This side frame of a battery pool cleaner carries the left wheels, one end of each roller and the nose, in chlorinated water and sun; 30,000 are needed a year. In mm from the machine's middle (y), the ground (z) and a cross plane (x), it meets a tub wall at y 152, leaning out 0.7°, with screws at x/z −100/32, −100/62, 35/32, 35/98 and 99/42; a wheel bush of 25.3 bore at 132/67.6, ending at y 184.5; a 22 roller bush, 10 long, at −163.5/35.4, whose 18 journal must leave rearward; a 22 pinion bush at 101.5/90.6; nose screws at 186/62, 157/115 and 95/113; brush-holder screws at 128/23 and 166/56, with the brush's 18 journal, at 152.3/35.2, dropping out between them; and a side cover clipped on the line between the axles, 88 and 222 from the front one, with pegs 26 to each side of that line at 140. The rim turns at y 164.2; near y 172 the track pulls with up to 108 N, the pinion with 103.

The frame must hold a wheel square on a thin side wall. It is one ASA moulding: a 2.5 mm plate from y 157 to 159.5, with every seat and boss formed on it.

The axle is a hollow stub, 25 mm across with a wall of about 2.5 mm. The track pulls 12.5 mm outside the plate, so its 108 N alone gives 1.35 N m, which would tilt the stub by bending the plate. A collar and seven ribs behind it deepen the section by 3.7 mm. The tub screw at 99/42 is 42 mm from the axle, while the other four are 100 mm away or more.

The rear seat holds the 22 mm bush except where an 18.6 mm slot opens it rearward. With the bush drawn, the 18 mm journal slides out. A second slot, open below, lets the front brush drop. The pinion bush's bore is 0.06 mm under size for a press fit. Rails back the track's straight runs.

CAD program (FreeCAD, mm):

```python
"""Left frame."""

import math
import FreeCAD as App
import Part
from FreeCAD import Vector

WALL = 2.5
DRAFT, LEAST_DRAFT = math.tan(math.radians(0.7)), math.tan(math.radians(0.55))
SIDES = (1, -1)
PILOT = 2.8
CLEAR = 3.9
BOSS = 7
TOOTH_PITCH = 9.2
FRONT_TEETH = 44
REAR_TEETH = 22
TRACK_Y = 161
TRACK_T = 2.8
RIB_H = 1.8
TOOTH_H = 3
TRACK_STRETCH = 1.2  # a track is moulded, and drawn, so far inside its path: 0.84 % short, for about 15 N in each run once it is on
FRONT_R, REAR_R = (n * TOOTH_PITCH / (2 * math.pi) for n in (FRONT_TEETH, REAR_TEETH))
WHEELBASE = 295.5
FRONT = (132, FRONT_R + TRACK_T / 2 + RIB_H)  # axles, as (x, z)
REAR = (FRONT[0] - WHEELBASE, REAR_R + TRACK_T / 2 + RIB_H)
SPAN = math.dist(FRONT, REAR)
RAKE = math.degrees(math.atan2(FRONT[1] - REAR[1], WHEELBASE))  # of the line between the axles
WHEEL_IN = 2.2
STUB_D = 25
STUB_END = 184.5
BUSH_LUGS = (-17.5, 17.5)
DISC_PEGS = (-7, 7)
AXLE_RIBS, AXLE_RIB_Y = ((-6, 48), (28, 52), (62, 45), (90, 40), (115, 44), (180, 58), (218, 40)), 153.3  # angle and reach; their crests
COVER_CLIPS, COVER_PEGS = (-88, -222), ((-140, 26), (-140, -26))  # along and across the line between the axles
MODULE = 2.25
RING_TEETH = 46
PINION_TEETH = 12
CENTRES = MODULE * (RING_TEETH - PINION_TEETH) / 2
DRIVE_ANGLE, BRUSH_ANGLE = 143, -58
DRIVE, BRUSH = ((FRONT[0] + CENTRES * math.cos(math.radians(a)), FRONT[1] + CENTRES * math.sin(math.radians(a))) for a in (DRIVE_ANGLE, BRUSH_ANGLE))
PINION_Y = TRACK_Y + WHEEL_IN
PINION_BUSH_Y, PINION_BUSH_D = (146, PINION_Y - 0.3), 21.9  # from the bush's inner end to just short of the pinion's teeth
JOURNAL_D = 18
BUSH_D = 22
BUSH_L = 10
BUSH_TAPER = 0.35
BUSH_FLANGE = 1.3
BUSH_KEY = 2.4
BELLY_Z, TUB_Y = 15, 152
ROOF_Z, LEDGE_Z, LEDGE_X = 78.4, 79, -157  # over the front brush and the rear roller
FRAME_Y = 157
FRAME_R = 62
FRAME_SCREWS = ((-100, 32), (-100, 62), (35, 32), (35, 98), (99, 42))  # the last one steadies the front axle
HOLDER_SCREWS = ((128, 23), (166, 56))
FASCIA_SCREWS = tuple((FRONT[0] + r * math.cos(math.radians(a)), FRONT[1] + r * math.sin(math.radians(a)))
                      for r, a in ((54, -6), (54, 62), (59, 129)))
SPLIT_X = 76


def spot(axis, u, v, w):
    """The point (u, v) of a sketch across that axis, w along it: z has (x, y), y has (x, z), x has (y, z)."""
    return Vector(*{"z": (u, v, w), "y": (u, w, v), "x": (w, u, v)}[axis])


def rect(u0, u1, v0, v1):
    return [(u0, v0), (u1, v0), (u1, v1), (u0, v1)]


def about(u, v, width, height):
    return rect(u - width / 2, u + width / 2, v - height / 2, v + height / 2)


def polar(r, angle, centre=(0, 0)):
    return centre[0] + r * math.cos(math.radians(angle)), centre[1] + r * math.sin(math.radians(angle))


def outline(corners, axis, w, grow=0):
    """A polygon of (u, v), grown by so much all round."""
    flat = [Vector(u, v, 0) for u, v in corners]
    turn = math.copysign(1, sum(a.cross(b).z for a, b in zip(flat, flat[1:] + flat[:1])))
    points = []
    for k, corner in enumerate(flat):
        come = (corner - flat[k - 1]).normalize()
        go = (flat[(k + 1) % len(flat)] - corner).normalize()
        out = Vector(come.y + go.y, -come.x - go.x, 0) * turn
        tip = corner + out * (grow / (1 + come.dot(go)))
        points.append(spot(axis, tip.x, tip.y, w))
    return Part.makePolygon(points + [points[0]])


def slab(corners, axis, w0, w1, grow=0, grow_end=None):
    """The outline drawn out along the axis from w0 to w1; a different growth at the end gives draft."""
    if grow_end is None:
        return Part.Face(outline(corners, axis, w0, grow)).extrude(spot(axis, 0, 0, w1 - w0))
    return Part.makeLoft([outline(corners, axis, w0, grow), outline(corners, axis, w1, grow_end)], True, True)


def rib(corners, axis, root, tip, grow=0):
    """A slab that has its size at the root and narrows by the draft toward the tip."""
    return slab(corners, axis, root, tip, grow, grow - DRAFT * abs(tip - root))


def post(axis, u, v, w0, w1, d, d_end=None):
    start, way = spot(axis, u, v, w0), spot(axis, 0, 0, w1 - w0)
    if d_end is None:
        return Part.makeCylinder(d / 2, abs(w1 - w0), start, way)
    return Part.makeCone(d / 2, d_end / 2, abs(w1 - w0), start, way)


def boss(axis, u, v, root, tip, d):
    """A post that is d across at its tip, with draft."""
    solid = post(axis, u, v, root, tip, d + 2 * DRAFT * abs(tip - root), d)
    return solid.rotated(spot(axis, u, v, root), spot(axis, 0, 0, tip - root), -90)  # across the frame, the seam faces the rear


def core_pin(axis, u, v, mouth, end, d):
    """A moulded hole that is d across at its mouth, with the least draft."""
    return post(axis, u, v, mouth, end, d, d - 2 * LEAST_DRAFT * abs(end - mouth))


def bush_seat():
    """The bore for a roller's bush, from z = 0 up, with a groove for its key."""
    return post("z", 0, 0, 0, BUSH_L, BUSH_D, BUSH_D - BUSH_TAPER).fuse(rib(about(BUSH_D / 2, 0, 2.5, BUSH_KEY + 0.3), "z", 0, BUSH_L))


def box(x0, x1, y0, y1, z0, z1):
    return Part.makeBox(x1 - x0, y1 - y0, z1 - z0, Vector(x0, y0, z0))


def placed(shape, place):
    return shape.transformed(place.toMatrix())


def clip_slot(x, y, seat):
    barb = slab([(y + 2, seat), (y + 1.3, seat), (y + 0.3, seat - 1.6), (y + 0.3, seat - WALL), (y + 2, seat - WALL)], "x", x - 2.2, x + 2.2)
    return box(x - 5.3, x + 5.3, y - 2, y + 1.3, seat - WALL - 1, seat + 1).cut(barb)


def axle_place(centre, y, way):
    """At an axle: x along the line between the axles, z outward (way 1) or inward (way -1)."""
    turn = App.Rotation(Vector(0, 1, 0), -RAKE) * App.Rotation(Vector(1, 0, 0), -90 * way)
    return App.Placement(Vector(centre[0], y, centre[1]), turn)


def tub_wall_y(z, inset=0):
    return TUB_Y - inset + DRAFT * (z - BELLY_Z)


def tub_body(inset=0):
    """The left half of the tub under its sill, as a solid."""
    top, low = 150 + inset, BELLY_Z + inset
    section = [(0, low), (tub_wall_y(low, inset), low), (tub_wall_y(top, inset), top), (0, top)]
    plan = slab([(200, 0), (200, 172), (-92, 172), (LEDGE_X, 106), (LEDGE_X, 0)], "z", 0, 165,
                -inset - DRAFT * LEDGE_Z, -inset + DRAFT * (165 - LEDGE_Z))
    return slab(section, "x", -190, 205).common(plan)


def frame_plate(y0, y1):
    def at(point):
        return spot("y", *point, y0)

    top, bottom = polar(FRAME_R, 90, FRONT), polar(FRAME_R, -90, FRONT)
    rear_top, rear_mid, rear_low = (polar(17, angle, REAR) for angle in (120, 165, 210))
    front_arc = Part.Arc(at(bottom), at(polar(FRAME_R, 0, FRONT)), at(top)).toShape()
    upper = Part.makePolygon([at(p) for p in (top, (SPLIT_X, 128), (-111, 108.5), (-135, 82), rear_top)])
    rear_arc = Part.Arc(at(rear_top), at(rear_mid), at(rear_low)).toShape()
    lower = Part.makePolygon([at(p) for p in (rear_low, (-160, bottom[1]), bottom)])
    return Part.Face(Part.Wire([front_arc, *upper.Edges, rear_arc, *lower.Edges])).extrude(Vector(0, y1 - y0, 0))


def rear_keyhole():
    """With its bushes drawn, the rear roller slides out through this slot.."""
    slot = rib(rect(REAR[0] - 24, REAR[0], REAR[1] - JOURNAL_D / 2 - 0.3, REAR[1] + JOURNAL_D / 2 + 0.3), "y", FRAME_Y + WALL,
               FRAME_Y + WALL - BUSH_L)
    return [placed(bush_seat(), axle_place(REAR, FRAME_Y + WALL, -1)), slot]  # the rear bushes go in from outside


def pinion_bush_d(y):
    return PINION_BUSH_D + 2 * LEAST_DRAFT * (y - PINION_BUSH_Y[0])


def make_left_frame():
    """Carries the wheels, the rear roller, the brush holder and the fascia."""
    face, rail = FRAME_Y + WALL, TRACK_T + RIB_H + TOOTH_H + TRACK_STRETCH + 0.2
    seat, flange = face - TRACK_Y, PINION_BUSH_Y[1] - BUSH_FLANGE
    track = axle_place(FRONT, TRACK_Y, 1)  # on the track's inner edge

    frame = frame_plate(FRAME_Y, face)
    fender = rib([(-110.5, 108), (-134.5, 81.5), (-132.6, 79.8), (-108.6, 106.3)], "y", FRAME_Y + 1, 128)
    corner = SPLIT_X - 3
    gap_rib = rib([(corner, 127), (corner, ROOF_Z), (187, ROOF_Z), (187, ROOF_Z + 2), (corner + 2, ROOF_Z + 2), (corner + 2, 127)], "y",
                  FRAME_Y + 1, TUB_Y - 1)  # shuts the gap to the tub
    frame = frame.fuse([fender, gap_rib]).cut(tub_body(-0.4))

    bosses = []
    for x, z in FRAME_SCREWS:
        bosses += [boss("y", x, z, face - 1, 168, BOSS), boss("y", x, z, FRAME_Y + 1, tub_wall_y(z), BOSS)]
    frame = frame.fuse(bosses)
    frame = frame.cut([core_pin("y", x, z, TUB_Y, 168, PILOT) for x, z in FRAME_SCREWS])

    guide = rect(40 - SPAN, -72, 0, 2)
    rails = []
    for side in SIDES:  # rails behind the track's straight runs
        start = polar(FRONT[1] - rail, side * (90 + RAKE))
        place = track * App.Placement(Vector(*start, 0), App.Rotation(Vector(0, 0, 1), side * RAKE))
        rails.append(placed(rib([(x, -side * y) for x, y in guide], "z", seat - 1, 18), place))
    frame = frame.fuse(rails)

    axle = [boss("y", *FRONT, face - 1, STUB_END, STUB_D),
            boss("y", *FRONT, FRAME_Y + 1, AXLE_RIB_Y, STUB_D)]  # a collar and ribs keep the axle square
    for angle, reach in AXLE_RIBS:
        place = App.Placement(Vector(FRONT[0], 0, FRONT[1]), App.Rotation(Vector(0, 1, 0), -angle))
        axle.append(placed(rib(rect(0, reach, -1, 1), "y", FRAME_Y + 1, AXLE_RIB_Y), place))
    frame = frame.fuse(axle)
    frame = frame.cut(core_pin("y", *FRONT, AXLE_RIB_Y, STUB_END - WALL, STUB_D - 4.4))
    frame = frame.fuse(boss("y", *FRONT, STUB_END - 1, STUB_END - 12, BOSS))
    frame = frame.cut([core_pin("y", *FRONT, STUB_END, STUB_END - 12, PILOT)]
                      + [placed(post("z", x, 0, STUB_END - TRACK_Y - 4, STUB_END - TRACK_Y + 1, 3.2), track) for x in DISC_PEGS])
    frame = frame.fuse([placed(box(x - 1.5, x + 1.5, -2, 2, seat - 1, seat + 2.5), track) for x in BUSH_LUGS])  # lugs that key the bush

    frame = frame.fuse(boss("y", *REAR, FRAME_Y + 1, face - BUSH_L + 0.5, BUSH_D + 6))
    frame = frame.cut(rear_keyhole())

    brush_slot = box(BRUSH[0] - 10, BRUSH[0] + 10, FRAME_Y, face, -10, BRUSH[1] + 10)  # the front brush drops out with its holders
    brush_slot = brush_slot.makeFillet(9.9, [e for e in brush_slot.Edges if abs(e.Length - WALL) < 0.01])
    frame = frame.fuse(boss("y", *DRIVE, face - 1, flange, PINION_BUSH_D + 5))
    frame = frame.cut([post("y", *DRIVE, FRAME_Y, flange, *(pinion_bush_d(y) - 0.06 for y in (FRAME_Y, flange))),
                       boss("y", *DRIVE, TUB_Y - 2, FRAME_Y, PINION_BUSH_D + 0.8), brush_slot])
    frame = frame.cut([post("y", x, z, 150, 165, CLEAR) for x, z in HOLDER_SCREWS + FASCIA_SCREWS])

    frame = frame.cut([placed(clip_slot(x, 0, seat), track) for x in COVER_CLIPS])
    frame = frame.fuse([placed(boss("z", x, y, seat - 1, 22, 8), track) for x, y in COVER_PEGS])
    frame = frame.cut([placed(post("z", x, y, 22, seat, 4.8, 4.2), track) for x, y in COVER_PEGS])
    return frame.removeSplitter()


result = make_left_frame()
Part.show(result)
```
